- Keeps the two legs of a lifting bail apart, near their feet, on an underwater vehicle.
- The legs are upright 316 straps, 50 wide and 6 thick. Their inner faces stand 74 apart, at ±37 from the centre line.
- On the part's axis each strap has a countersunk hole for an M6 x 20 screw.
- Load: a lift of 4,000 N puts 2,000 N on each leg, while its foot is held 78 further out. The next tie between the legs is 65 higher.
- Always wet with sea water.
- Ten a year.

The offset foot turns each leg inward at the bottom. If this part and the tie above take the whole moment, it is squeezed with 2,000 x 78 / 65 = 2,400 N.

A plain round bar does the job, turned from 316 like the straps so that no galvanic cell forms. It is 20 mm across and faced to 74 mm, the one length that matters. Around the thread about 286 mm² carries the squeeze, 8.4 MPa. Strength would allow less; the diameter gives a square shoulder 6.5 mm wide round each thread, inside the chamfer, so the strap can't rock on it.

Both ends are tapped M6, 17 deep. The screw passes 6 mm of strap and has some 14 mm in the thread. The small edge chamfers keep burrs off the seats.

The model, in CadQuery:

```python
"""Bail spreader. Z is the bar's axis, which lies level from leg to leg on the vehicle; z = 0 is the centre line."""

import cadquery as cq

BAIL_GAP = 74
SPREADER_D = 20

# A tapped hole; a blind one is drilled two pitches past its thread.
TAP = 6
PITCH = 1.0
TAP_DEPTH = 17
DRILL_R = (TAP - PITCH) / 2
DRILL_DEPTH = TAP_DEPTH + 2 * PITCH

spreader = (
    cq.Workplane("XY")
    .circle(SPREADER_D / 2)
    .extrude(BAIL_GAP / 2, both=True)
    .faces("<Z or >Z")
    .edges()
    .chamfer(0.5)
)

hole = (
    cq.Workplane("XZ", origin=(0, 0, -BAIL_GAP / 2))
    .polyline([
        (0, 0),
        (TAP / 2, 0),
        (TAP / 2, TAP_DEPTH),
        (DRILL_R, TAP_DEPTH),
        (DRILL_R, DRILL_DEPTH),
        (0, DRILL_DEPTH + 0.6 * DRILL_R),
    ])
    .close()
    .revolve(360, (0, 0, 0), (0, 1, 0))
)

result = spreader.cut(hole).cut(hole.mirror("XY"))
```
